A generator's alternator runs at 1,500 rpm on one sealed ball bearing, set in a plain bore through its rear shield. Design the cap that closes this bore and backs the spring which preloads the bearing.

Datum: the shield's outer face, on the shaft's axis; depths run inward.

- **Shield:** bore 160 mm, machined boss 214 mm across, four M8 threads on a 188 mm circle at 45° to the centre lines.
- **Spring:** a wave washer, 159.6 mm outside and 140 mm inside, lies on the bearing's outer ring. It is 6 mm high when free. It must be held at 3 mm, with its outer side at a depth of 5 mm.
- **Shaft:** turns, and ends at a depth of 1 mm. A circlip 86 mm across sits on it at a depth of 8 mm.
- **Service:** the bearing is pulled out backward through the bore, with the shield left in place.
- **Surroundings:** dusty cooling air inside an outdoor enclosure.

We build 200 alternators a year.

The cap has to press on a still ring while a shaft turns inside it. A short spigot does the pressing, and a recess keeps clear of the shaft.

The spigot is 159.9 mm across, so it centres in the 160 mm bore and still lifts out by hand. It reaches 5 mm in and holds the wave washer at 3 mm. The recess is 140 mm across, the washer's own bore, so the spigot's ring backs the washer over most of its width. The recess goes 2 mm past the shield's face, which leaves 3 mm in front of the shaft's end. The circlip has 27 mm all round.

The flange is 10 mm thick and covers the 214 mm boss, with four 9 mm holes for M8. With those bolts out, the whole bore is open for the bearing.

Every face is round, so the cap is turned from a sawn slice of S235 bar and drilled in a jig. At 200 a year that saves a casting pattern. Paint protects its outer side. The spigot and the face that lies on the boss are masked and oiled instead: the spigot has only 0.05 mm all round in the bore, and a coat of 0.06 mm would jam it.

The model, in OpenSCAD:

```openscad
// Bearing cap. Origin: the shield's outer face, on the shaft's axis.
// X points outward, so the brief's depths are negative here.
// BEARING_X and SHIELD_END alone count from the alternator's face on the engine; the cap uses only their difference.

$fn = 192;

CLEAR_M8 = 9;
LEAD_IN = 1.5;  // chamfer on the outer edges of spigot and flange
BEARING_X = 1115;
BEARING = [75, 160, 37];  // 6315, sealed and greased for life
SHIELD_END = 1160;
SHIELD_BOSS = 214;
CAP_CIRCLE = 188;
CAP_T = 10;
CAP_RECESS = [140, 2];
WAVE_WASHER_T = 3;
CAP_SPIGOT = [BEARING[1] - 0.1, SHIELD_END - BEARING_X - BEARING[2] - WAVE_WASHER_T];

eps = 0.01;

spigot = CAP_SPIGOT[0];
reach = CAP_SPIGOT[1];
recess = CAP_RECESS[0];
depth = CAP_RECESS[1];

// Evenly spaced places, astride the centre lines.
module bolt_circle(d, count) {
    for (k = [0 : count - 1])
        rotate(180 / count + 360 * k / count)
            translate([d / 2, 0, 0])
                children();
}

// Revolves a profile of [length along the axis, diameter].
module turn(profile) {
    rotate_extrude()
        polygon([for (p = profile) [p[1] / 2, p[0]]]);
}

module cap() {
    difference() {
        turn([
            [depth, 0],
            [depth, recess],
            [-reach, recess],
            [-reach, spigot - 2 * LEAD_IN],
            [LEAD_IN - reach, spigot],
            [0, spigot],
            [0, SHIELD_BOSS],
            [CAP_T - LEAD_IN, SHIELD_BOSS],
            [CAP_T, SHIELD_BOSS - 2 * LEAD_IN],
            [CAP_T, 0]
        ]);
        bolt_circle(CAP_CIRCLE, 4)
            translate([0, 0, -eps])
                cylinder(d = CLEAR_M8, h = CAP_T + 2 * eps);
    }
}

// The cap's axis lies along X.
rotate([90, 0, 90])
    cap();
```
